The robot's upper rim overhangs an open waist, and it needs support from the frame at ten places. Datum for each place is the foot of the waist sheet's outer face, on the frame's top plate; outward and up are positive.

The waist sheet is 2 mm thick, from −2 to 0, and 64.5 high. It must not be loaded. Inside it, at −25, the plate has an M6 thread. The rim's underside is a 3 mm plastic flange with its upper face at 68. An M4 screw comes up through it at +48, from the open waist. The lift's cloth bellows is fixed on top of the support, close outside the waist.

Someone leaning on the rim may put 250 N on one support, at the M4 screw. Indoors. That makes 2,000 a year.

The support must climb inside the waist and reach out over its top, which makes a Z. I laser-cut and bend it from 4 mm sheet, 24 wide; 2,000 a year need no tool beyond the press brake.

The upright stands at −14 to −10, 8 mm clear of the waist sheet. The arm's underside lies at 68, right on the rim's flange, and has the M4 thread for the screw from below. Its flat top takes the bellows.

The foot presses on the plate where its bend begins, at −19. There 250 N × 67 mm = 17 N m, and over 64 mm³ that is 262 MPa. S235 would yield, so I take S355. Zinc plating protects it.

The foot reaches in to −32, past the M6 screw, whose 6.6 mm hole lets the support shift a little to meet the rim.

The part in OpenSCAD (millimetres):

```openscad
// Outrigger. Stands inside the waist and reaches out over the soffit, which is screwed to it from the open waist. Its origin is the foot of the waist's outer face.

$fn = 96;

COVER_T = 3;
LEDGE_Z = 170;
SOFFIT_Z = 232;
// from the waist's outer face
OUTRIGGER_W = 24;
OUTRIGGER_T = 4;
OUTRIGGER_R = 5;
OUTRIGGER_IN = 12;
OUTRIGGER_FOOT = 25;
RIM_SCREW = 48;
SCREW_EDGE = 7;
DECK_Z = LEDGE_Z - COVER_T;
CLEAR_6 = 6.6;  // clearance hole, ISO 273
eps = 0.01;

arm = SOFFIT_Z + COVER_T - DECK_Z + OUTRIGGER_T / 2;
sole = OUTRIGGER_T / 2;

function arc(centre, radius, from, to, steps = ceil($fn / 4)) =
    [for (i = [0 : steps])
        let (a = from + (to - from) * i / steps)
        centre + radius * [cos(a), sin(a)]];

// The section of the bent sheet, with x outwards and y up.
module section() {
    middle = OUTRIGGER_R + OUTRIGGER_T / 2;
    outer = OUTRIGGER_R + OUTRIGGER_T;
    heel = [-OUTRIGGER_IN - middle, sole + middle];
    shoulder = [-OUTRIGGER_IN + middle, arm - middle];
    back = -OUTRIGGER_FOOT - SCREW_EDGE;
    tip = RIM_SCREW + SCREW_EDGE;

    polygon(concat(
        [[back, sole - OUTRIGGER_T / 2]],
        arc(heel, outer, -90, 0),
        arc(shoulder, OUTRIGGER_R, 180, 90),
        [[tip, arm - OUTRIGGER_T / 2], [tip, arm + OUTRIGGER_T / 2]],
        arc(shoulder, outer, 90, 180),
        arc(heel, OUTRIGGER_R, 0, -90),
        [[back, sole + OUTRIGGER_T / 2]]
    ));
}

module hole(d) {
    cylinder(d = d, h = OUTRIGGER_T + 2 * eps, center = true);
}

difference() {
    rotate([90, 0, 0])
        linear_extrude(height = OUTRIGGER_W, center = true)
            section();
    translate([-OUTRIGGER_FOOT, 0, sole]) hole(CLEAR_6);
    translate([RIM_SCREW, 0, arm]) hole(4);
}
```
